- Holds a small servo motor in a robot's elbow and lets a fitter tension its toothed belt.
- Motor: 40 mm square flange, Ø30 pilot 2.5 high, holes for M4 on a Ø46 circle at 45° to the flange's sides. Mass 0.52 kg, hanging 84 mm behind the flange.
- Two cast posts, with M4 threads 26 mm to each side of the motor's axis, level with it.
- The belt pulls at right angles to the line through the posts. The motor must move at least 1 mm each way along that pull, then stay put.
- Peak motor torque 0.35 N m on a pulley of 11.5 mm pitch radius.
- Dry, closed space. 300 a year.

Tensioning needs a motor that slides and then locks, so the plate has two slots along the belt's pull. Each is 7.5 mm long and 4.5 wide, which gives an M4 screw 1.75 mm each way. The belt's working pull is only 0.35 / 0.0115 = 30 N, and two clamped M4 screws hold that by friction many times over.

Steel S235, 4 mm thick, lets the motor's two M4 screws thread straight into the plate, at opposite corners of the flange. No nuts are needed in a place where no spanner fits.

The plate measures 64 × 44 mm: it just covers the motor's flange and leaves 6 mm beyond each slot's centre. A 30.3 mm hole centres the pilot. Laser cutting makes the whole outline; the two threads are tapped in a jig, and zinc keeps off rust.

The part in CadQuery (millimetres):

```python
"""Roll motor plate."""

import cadquery as cq

CLEARANCE = {3: 3.4, 4: 4.5, 5: 5.5, 6: 6.6, 8: 9}
MOTOR_PILOT = 30
MOTOR_CIRCLE = 46
J4_PLATE_SCREWS = [(-26, 0), (26, 0)]
MOTOR_PLATE_THICK = 4
PLATE_LENGTH = 64
PLATE_WIDTH = 44
PLATE_CORNER = 6

# A plate for a 40 frame motor, with slots to tension its belt.
plate = (
    cq.Workplane("XY")
    .rect(PLATE_LENGTH, PLATE_WIDTH)
    .extrude(MOTOR_PLATE_THICK)
    .edges("|Z")
    .fillet(PLATE_CORNER)
)

result = (
    plate.faces(">Z")
    .workplane(origin=(0, 0, MOTOR_PLATE_THICK))
    .hole(MOTOR_PILOT + 0.3)
    .faces(">Z")
    .workplane(origin=(0, 0, MOTOR_PLATE_THICK))
    .pushPoints(J4_PLATE_SCREWS)
    .slot2D(7.5, CLEARANCE[4], 90)
    .cutThruAll()
    .faces(">Z")
    .workplane(origin=(0, 0, MOTOR_PLATE_THICK))
    .polarArray(MOTOR_CIRCLE / 2, 45, 360, 2)
    .hole(4)
)
```
